We need the lowest plate of a small indoor robot car, 2,000 a year. Datum: centre of its top face, x forward, z up.

Four gearboxes hang below it. Each needs an upright face at y = ±48.5 to lie against from inside, with its axle at x = ±58.5, z = -13.5. Through that face pass a 7.4 mm bearing collar on the axle, a 4 mm peg at x = ±48, a hook 4.4 x 2.8 mm at x = ±26.1, and two M3 bolts at x = ±38, 8.75 mm above and below the axle.

The 60 mm wheels lie outside y = ±57.4. The worst load is 9 N upward at a wheel's middle, y = ±72.7.

On top, M3 posts stand at (±100.5, ±50), and two boards on M3 holes 37 mm square, centred at (±63.5, -1.5). A 3 mm lamp shines down through the plate's centre, and a sensor bracket is bolted on top with M3 at (-116, ±7). Motor leads must pass down near (±60, ±28). The whole must fit 320 x 200 mm. Dry rooms.

The gearboxes need upright faces under a flat plate, and one folded sheet gives both. I use 1.5 mm aluminium 5052-H32, cut by laser, bent and anodised.

Each flange is 54.5 mm long and 27 mm deep. The wheel's 9 N acts 23.5 mm from its middle plane: 211 N mm / 20.4 mm³ = 10.3 MPa at the bend. The inside radius equals the thickness. Beside each flange the plate is cut back to y = ±46, 1 mm behind the start of the bend, so that the fold does not tear the edge.

The upper bolt holes begin only 0.15 mm below the bend and would be pulled oval, so the bolt holes are drilled after folding. The hole at (24.5, -44) ends 1.4 mm short of the bend and may be pulled a little too, but nothing is fitted in it. Openings of 8, 4.5 and 6.5 mm clear the collar, peg and hook.

The plate is 255 mm long, 100 mm wide at the wheels, about 136 mm at the rounded ears beyond them and 150 mm at the side tabs. Windows of 21 x 10.4 mm pass the motor leads.

The model, in CadQuery:

```python
"""Base deck."""

import math
import cadquery as cq

M3_CLEAR = 3.2
SHEET = 1.5
DECK_LENGTH, DECK_WIDTH, WAIST = 255, 150, 100
NOSE_RADIUS, NOSE_HALF = 150, 42  # the arc across each end, and how far to the side it runs
EAR_X, BASE_EAR_RADIUS = 95, 7
BASE_TAB = 26
POST_X = 100.5
POST_Y = 50
BASE_Z = 43.5  # height of the top face above the floor
TAB_HOLE = (7, 70)
QUARTER_HOLES = [(POST_X, POST_Y), (110, 58.5), (117, 46.5), (124, 7), (85.5, 44), TAB_HOLE]  # in all four quarters
TAB_MIDDLE_Y, AXLE_HOLE_X = 56.5, 58
WIDE_HOLES = [(55, 42.5), (55, -42.5), (37, 42.5), (37, -42.5), (26.5, -32), (108, -31)]
WIDE_HOLE = 3.6
BASE_TAB_HOLE = (-11, -43.5)  # set in from the flange's relief
BEND_HOLE = (24.5, -44)  # a single hole close to the bend
NOSE_SLOT_X, NOSE_SLOT_LENGTH = 116, 63
EAR_SLOT = ((101, 63.5), (114.5, 37.5))
NOSE_OPENING_X, NOSE_OPENING = 99, 18
WINDOW_X, WINDOW_Y, WINDOW, WINDOW_NOTCH = 58.5, 24.2, (21, 10.4), (7, 4)
STRAP_SLOT_X = 37.5
STRAP_SLOT_Y = 28
STRAP_SLOT = (12, 3)
TAB_SLOT_Y, TAB_SLOT = 48.5, (15, 3.2)
LAMP_AT = (0, 0)
FLANGE_X, FLANGE_DEPTH, FLANGE_CORNER, BEND_RADIUS = (18.5, 73), 27, 3, 1.5
RELIEF_Y, RELIEF_X = 46, (80, 85)  # the reliefs beside the flanges; the outer one runs out on a slant
WHEEL_D = 60
AXLE_X = 58.5
AXLE_Z = WHEEL_D / 2
HOOK_X, HOOK = -31, (2.8, 4.4, 1.3)  # the hook's face toward the axle, measured from the axle; length, width, height
MOUNT_X, MOUNT_Y = -20.5, 8.75
GEAR_CENTRES = 10.5


def quarters(x, y):
    return [(x, y), (-x, y), (-x, -y), (x, -y)]


FLANGE_HOLES = [(AXLE_X + x, AXLE_Z - BASE_Z, d) for x, d in ((0, 8), (-GEAR_CENTRES, 4.5), (HOOK_X - HOOK[0] / 2, 6.5))]
FLANGE_BOLT_HOLES = [(AXLE_X + MOUNT_X, AXLE_Z - BASE_Z + y, M3_CLEAR) for y in (MOUNT_Y, -MOUNT_Y)]
DRIVER_X = 63.5
DRIVER_Y = -1.5
DRIVER_PITCH = 37
DRIVER_MOUNTS = quarters(DRIVER_PITCH / 2, DRIVER_PITCH / 2)
DRIVER_HOLES = [(end * DRIVER_X + x, DRIVER_Y + y) for end in (1, -1) for x, y in DRIVER_MOUNTS]


def deck_plate(tab, edge, ear_radius, holes, wide_holes):
    """A flat deck, top face at z = 0. edge: the corners of one wheel recess, from the tab to the ear."""
    nose_centre = DECK_LENGTH / 2 - NOSE_RADIUS
    nose = (nose_centre + math.sqrt(NOSE_RADIUS ** 2 - NOSE_HALF ** 2), NOSE_HALF)
    half_angle = math.asin(NOSE_HALF / NOSE_RADIUS) / 2
    nose_middle = (nose_centre + NOSE_RADIUS * math.cos(half_angle), NOSE_RADIUS * math.sin(half_angle))
    (x0, y0), (x1, y1) = EAR_SLOT
    quarter = (
        cq.Workplane("XY")
        .moveTo(DECK_LENGTH / 2, 0)
        .threePointArc(nose_middle, nose)
        .tangentArcPoint((EAR_X, DECK_WIDTH / 2), relative=False)
        .polyline(
            [(EAR_X, WAIST / 2), *reversed(edge), (tab / 2, DECK_WIDTH / 2), (0, DECK_WIDTH / 2), (0, 0)],
            includeCurrent=True,
        )
        .close()
        .extrude(-SHEET)
        .edges(cq.selectors.NearestToPointSelector((EAR_X, DECK_WIDTH / 2, -SHEET / 2)))
        .fillet(ear_radius)
        .edges(cq.selectors.NearestToPointSelector((tab / 2, DECK_WIDTH / 2, -SHEET / 2)))
        .fillet(max(2, ear_radius / 2))
        .moveTo(WINDOW_X, WINDOW_Y)
        .rect(*WINDOW)
        .cutThruAll()
        .moveTo(WINDOW_X, WINDOW_Y - (WINDOW[1] + WINDOW_NOTCH[1]) / 2)
        .rect(*WINDOW_NOTCH)
        .cutThruAll()
        .moveTo(STRAP_SLOT_X, STRAP_SLOT_Y)
        .rect(*STRAP_SLOT)
        .cutThruAll()
        .moveTo(0, TAB_SLOT_Y)
        .rect(*TAB_SLOT)
        .cutThruAll()
        .moveTo(NOSE_SLOT_X, 0)
        .slot2D(NOSE_SLOT_LENGTH, M3_CLEAR, 90)
        .cutThruAll()
        .moveTo((x0 + x1) / 2, (y0 + y1) / 2)
        .slot2D(math.hypot(x1 - x0, y1 - y0) + M3_CLEAR, M3_CLEAR, math.degrees(math.atan2(y1 - y0, x1 - x0)))
        .cutThruAll()
    )
    return (
        quarter.mirror("XZ", union=True)
        .mirror("YZ", union=True)
        .pushPoints([(NOSE_OPENING_X, 0), (-NOSE_OPENING_X, 0)])
        .circle(NOSE_OPENING / 2)
        .cutThruAll()
        .pushPoints([*[p for hole in QUARTER_HOLES for p in quarters(*hole)], (0, TAB_MIDDLE_Y), (0, -TAB_MIDDLE_Y), *holes])
        .circle(M3_CLEAR / 2)
        .cutThruAll()
        .pushPoints([(AXLE_HOLE_X, 0), (-AXLE_HOLE_X, 0), *wide_holes])
        .circle(WIDE_HOLE / 2)
        .cutThruAll()
    )


def base_plate(flange_y):
    """The flat of the base deck, running out to flange_y at its flanges."""
    edge = [(BASE_TAB / 2, RELIEF_Y), (FLANGE_X[0], RELIEF_Y), (FLANGE_X[0], flange_y), (FLANGE_X[1], flange_y), (FLANGE_X[1], RELIEF_Y),
            (RELIEF_X[0], RELIEF_Y), (RELIEF_X[1], WAIST / 2)]
    return deck_plate(BASE_TAB, edge, BASE_EAR_RADIUS, [*DRIVER_HOLES, LAMP_AT, BEND_HOLE], [BASE_TAB_HOLE, *WIDE_HOLES])


side, bend = WAIST / 2, BEND_RADIUS + SHEET
diagonal = math.sqrt(0.5)
flange = (
    cq.Workplane("YZ", origin=(FLANGE_X[0], 0, 0))
    .moveTo(side - bend, 0)
    .threePointArc((side - bend + bend * diagonal, -bend + bend * diagonal), (side, -bend))
    .lineTo(side, -FLANGE_DEPTH)
    .lineTo(side - SHEET, -FLANGE_DEPTH)
    .lineTo(side - SHEET, -bend)
    .threePointArc((side - bend + BEND_RADIUS * diagonal, -bend + BEND_RADIUS * diagonal), (side - bend, -SHEET))
    .close()
    .extrude(FLANGE_X[1] - FLANGE_X[0])
    .edges("|Y")
    .edges("<Z")
    .fillet(FLANGE_CORNER)
)
for x, z, d in FLANGE_HOLES + FLANGE_BOLT_HOLES:
    flange = flange.cut(cq.Workplane("XZ").moveTo(x, z).circle(d / 2).extrude(-side))

deck = base_plate(side - bend)
other_side = flange.mirror("XZ")
for part in (flange, other_side, flange.mirror("YZ"), other_side.mirror("YZ")):
    deck = deck.union(part)

result = deck
```
